A toy figure's upper arm joins its shoulder pod to its forearm, which is fixed at the elbow. This is the half that faces outward.

Datum: the elbow point on the seam; y runs up the arm, x back, z outward.
- The inner half meets it at z = 0. Pegs 2.2 mm thick stand 2.5 mm out of that half at x 2, y 10 and x 0.5, y 25.
- The forearm points 32 degrees forward of straight down. Its end wall is 1.6 mm thick, with its outer face through the datum and a six-sided opening whose corners lie on a radius of about 9.4 mm, at 0, 36, 108, 180, 216 and 288 degrees from front to outward. The joint must neither turn nor pull out.
- A post of the pod, 5.2 mm thick at the arm's front and 4.8 mm at its back, crosses the arm at y 35.3, z 2.7 and must hold it. The pod's opening, 0.2 mm clear of the limb, keeps the arm from swinging on the post.
- A 17 N push at the hand, 62 mm along the forearm, gives 1.05 N m at the elbow.
- The arm is never opened again. 100,000 a year.

The whole arm hangs on this piece, so its ABS wall is 2.2 mm thick. It is moulded in silver, which saves painting.

At the top, a U-shaped notch takes the pod's post; it is 5.5 mm wide at the post's middle and 5.8 mm at the seam. It opens to the seam, so the mould forms it without a slide, and the inner half closes it. Above y 31 the half is solid round the notch, because the post bears there.

At the elbow it forms half of a disc, a six-sided neck and a flange of 11 mm radius. The neck stops the forearm turning, and its wall is trapped between disc and flange. With the halves joined, 1.05 N m bends the hollow neck at about 4 MPa.

Two 2.3 mm sockets take the pegs. The pegs need only 3 mm of depth, but bosses solid behind that, 4.8 mm thick on a 2.2 mm wall, would leave sink marks in the silver face. So the sockets are cored on, with draft, to 8 mm at y 10 and 7 mm at y 25. That leaves about 2.6 and 2.5 mm of ABS behind them, and at most 1.3 mm round them, within the usual 0.6 of the wall. The seam is cemented: the arm needs no service, and cement makes the neck a closed ring.

The model, in CadQuery:

```python
"""Left upper arm outer."""

import math
import cadquery as cq

WALL = 1.6
DRAFT = 1.0
PIN_DRAFT = 0.9
BORE_DRAFT = 0.6
SKIN_DRAFT = 1.5
SHUT_OFF = 3  # draft of an edge at which the mould's halves slide shut on each other
PAST = 0.5  # how far a room reaches past its seam
FIT = 0.1  # on diameter, in locating sockets
LEAD_IN = 0.3
DOWEL_D, DOWEL_L, DOWEL_BOSS = 2.2, 2.5, 4.6  # pegs that locate two halves
POST = 4.8
ELBOW = (63.5, -28.3)  # where the axes of upper arm and forearm meet, from the shoulder axis
SPLAY, BEND, ROLL = 22, 32, 36  # the upper arm leans out; the forearm bends forward and rolls out
POD_SCREW = (52.8, 5.5)  # pins the upper arm
UPPER_ARM = ((-9, -1, 10.8, 10, 2.3), (5, -3.8, 10.4, 10.8, 2.3), (17, -5, 7.6, 10.4, 2.3), (28, -6, 6, 9.2, 2.3), (40, -6, 6, 8.4, 2.3))
ARM_WALL = 2.2
ARM_DOWELS = [(2, 10), (0.5, 25)]
ARM_CORES = (8, 7)  # how deep their sockets are cored, so that the bosses leave no sink marks
ELBOW_R, ELBOW_KEY, ELBOW_FLANGE = 14.3, 9.3, 11  # the disc behind the forearm


def tan(degrees):
    return math.tan(math.radians(degrees))


def polar(radius, degrees):
    return radius * math.cos(math.radians(degrees)), radius * math.sin(math.radians(degrees))


def running(steps):
    """The running total of the steps, from 0."""
    run = [0]
    for step in steps:
        run.append(run[-1] + step)
    return run


def between(rows, y):
    k = min(max(sum(r[0] <= y for r in rows), 1), len(rows) - 1)
    a, b = rows[k - 1], rows[k]
    return [u + (v - u) * (y - a[0]) / (b[0] - a[0]) for u, v in zip(a, b)]


def section(y, x0, x1, seam, high, n, tilt):
    """Half of a superellipse from x0 to x1 on the seam, high above it, closed along the seam.
    n: 2 an ellipse, 3 full. It leans in by the draft."""
    x, wide = (x0 + x1) / 2, (x1 - x0) / 2
    lean = min(tan(SKIN_DRAFT) * high, 0.6 * wide)
    fine = []
    for k in range(201):
        t = k * math.pi / 200
        r = math.sin(t) ** (2 / n) if 0 < k < 200 else 0
        across = math.copysign(abs(math.cos(t)) ** (2 / n), math.cos(t))
        fine.append((x + (wide - lean * r) * across, y + tilt * high * r, seam + high * r))
    run = running(math.dist(a, b) for a, b in zip(fine, fine[1:]))
    spots = [(s, *p) for s, p in zip(run, fine)]
    points = [cq.Vector(*between(spots, run[-1] * k / 12)[1:]) for k in range(13)]
    ways = [cq.Vector(-lean, way * tilt * high, way * high).normalized() * (run[-1] / 12) for way in (1, -1)]
    arch = cq.Edge.makeSpline(points, tangents=ways, parameters=[float(k) for k in range(13)], scale=False)
    middle = cq.Vector(x, y, seam)
    return cq.Wire.assembleEdges([cq.Edge.makeLine(middle, points[0]), arch, cq.Edge.makeLine(points[-1], middle)])


def faired(rows):
    """Many rows on a fair curve that starts and ends at the given ones and rounds off the corners between them."""
    for _ in range(5):
        cuts = [[u + (v - u) * t for u, v in zip(a, b)] for a, b in zip(rows, rows[1:]) for t in (0.25, 0.75)]
        rows = [rows[0], *cuts[1:-1], rows[-1]]
    return rows


def even(rows):
    """Rows at even steps along the outline."""
    run = running(math.hypot(b[0] - a[0], max(abs(v - u) for u, v in zip(a[1:4], b[1:4]))) for a, b in zip(rows, rows[1:]))
    count = min(max(round(run[-1] / 3.5), 14), 30)
    spots = [[s, *r] for s, r in zip(run, rows)]
    return [between(spots, run[-1] * k / count)[1:] for k in range(count + 1)]


def body(rows, inset=0):
    """The upper half of a smooth solid, lofted along y over rows (y, x0, x1, high, n) and set in by inset.
    The seam lies at z = 0; a body that is set in reaches a little past it."""
    rows = faired(rows)
    low, top, fine = rows[0][0] + inset, rows[-1][0] - inset, []
    for k in range(201):
        y = low + (top - low) * (1 - math.cos(k * math.pi / 200)) / 2
        a, r, b = (between(rows, y + d) for d in (-1, 0, 1))
        r[1:4] = [r[i] + inset * math.hypot(1, (b[i] - a[i]) / 2) * (1 if i == 1 else -1) for i in (1, 2, 3)]
        fine.append(r)
    past, middle, reach = PAST * (inset > 0), (low + top) / 2, (top - low) / 2
    ribs = [section(y, x0, x1, -past, high + past, n, tan(DRAFT) * (middle - y) / reach) for y, x0, x1, high, n in even(fine)]

    # the arched skin, closed by a flat seam and flat ends
    skin = max(cq.Solid.makeLoft(ribs).Faces(), key=lambda f: f.Area())
    rims = sorted(skin.Edges(), key=lambda e: abs(e.startPoint().y - e.endPoint().y))
    chords = [cq.Edge.makeLine(e.startPoint(), e.endPoint()) for e in rims[:2]]
    loops = [[rims[0], chords[0]], [rims[1], chords[1]], [rims[2], chords[0], rims[3], chords[1]]]
    flats = [cq.Face.makeFromWires(cq.Wire.assembleEdges(loop)) for loop in loops]
    return cq.Workplane(obj=cq.Solid.makeSolid(cq.Shell.makeShell([skin, *flats])))


def prism(x0, x1, y0, y1, z0, z1, draft=DRAFT):
    """A block drawn from z0 to z1; it narrows on its way by the draft (and widens by a negative one)."""
    wide, deep, lean = x1 - x0, y1 - y0, 2 * tan(draft) * (z1 - z0)
    return (
        cq.Workplane("XY", origin=((x0 + x1) / 2, (y0 + y1) / 2, z0))
        .rect(wide, deep)
        .workplane(offset=z1 - z0)
        .rect(wide - lean, deep - lean)
        .loft(ruled=True)
    )


def turned(profile, at):
    """A profile of (radius, height) revolved about an axis along z through at."""
    return cq.Workplane("XZ", origin=(*at, 0)).polyline(profile).close().revolve(360, (0, 0), (0, 1))


def on_elbow(part):
    """Moves a part to the forearm's rear face as it lies on the upper arm, with y along the forearm."""
    return part.rotate((0, 0, 0), (0, 0, 1), 180 - BEND)


def limb(inset=0):
    return body(UPPER_ARM, inset).cut(on_elbow(prism(-40, 40, -1 - inset, 30, -1, 25, -DRAFT)))


def elbow_disc():
    """The smooth disc behind the forearm, with drafted ends."""
    whole = (
        cq.Workplane("YZ")
        .moveTo(-1.8, 0)
        .lineTo(-1.8, -(ELBOW_R - 1.1))
        .spline([(-1.1, -(ELBOW_R - 0.3)), (0, -ELBOW_R)], includeCurrent=True)
        .lineTo(0, 0)
        .close()
        .revolve(360, (0, 0), (1, 0))
    )
    return whole.intersect(prism(-50, 50, -1.75, -0.05, 0, 40))


def elbow_key():
    """Half of a hexagon about y, with corners on the seams of both the upper arm and the left forearm."""
    corners = [polar(ELBOW_KEY, a) for a in (0, ROLL, 90 + ROLL / 2)] + [(-ELBOW_KEY, 0)]
    return cq.Workplane("XZ", origin=(0, -0.6, 0)).polyline(corners).close().extrude(-(WALL + 1.4))


def elbow_flange():
    a, b = WALL + 0.15, WALL + 1.7
    whole = cq.Workplane("XZ", origin=(0, a - 1, 0)).circle(ELBOW_FLANGE).extrude(-(b - a + 2))
    return whole.intersect(prism(-50, 50, a, b, 0, 40))


def elbow_bore():
    r = ELBOW_KEY - 3.2
    return on_elbow(cq.Workplane("XY").polyline([(0, -0.5), (r, 0), (r, 5), (0, 5)]).close().revolve(360, (0, 0), (0, 1)))


def upper_arm_notch():
    """Takes the post of the pod's upper screw."""
    dx, dy = POD_SCREW[0] - ELBOW[0], POD_SCREW[1] - ELBOW[1]
    c, s = polar(1, SPLAY)
    y, z = dy * c - dx * s, dx * c + dy * s
    r = (POST + 0.45) / 2
    lip = r + tan(SHUT_OFF) * (r + 1 + z)
    return (
        cq.Workplane("YZ")
        .polyline([(y - lip, -1), (y - r, z + r), (y + r, z + r), (y + lip, -1)])
        .close()
        .extrude(10, both=True)
        .edges("|X")
        .edges(">Z")
        .fillet(r - 0.02)
    )


def dowel_boss(at, root):
    r = DOWEL_BOSS / 2
    return turned([(0, 0), (r, 0), (r + tan(PIN_DRAFT) * root, root), (0, root)], at)


def dowel_bore(at, deep):
    """A plain bore with a lead-in at its mouth; it goes on past the peg, with draft."""
    r, end = (DOWEL_D + FIT) / 2, DOWEL_L + 0.5
    tip = r - tan(BORE_DRAFT) * (deep - end)
    return turned([(0, -LEAD_IN), (r + 2 * LEAD_IN, -LEAD_IN), (r, LEAD_IN), (r, end), (tip, deep), (0, deep)], at)


def make_left_upper_arm_outer():
    """Two pegs of the inner half locate the outer one, which is solid round its notch; the seam is cemented."""
    # the limb, and the disc, neck and flange of the elbow
    half = limb()
    for part in (elbow_disc(), elbow_key(), elbow_flange()):
        half = half.union(on_elbow(part))

    # the room, but for the saddle and the bosses
    room = limb(ARM_WALL).cut(prism(-9, 9, UPPER_ARM[-1][0] - 9, 45, -1, 12, -DRAFT))
    for at in ARM_DOWELS:
        room = room.cut(dowel_boss(at, 12))

    half = half.cut(room).cut(elbow_bore()).cut(upper_arm_notch())
    for at, deep in zip(ARM_DOWELS, ARM_CORES):
        half = half.cut(dowel_bore(at, deep))
    return half


result = make_left_upper_arm_outer()
```
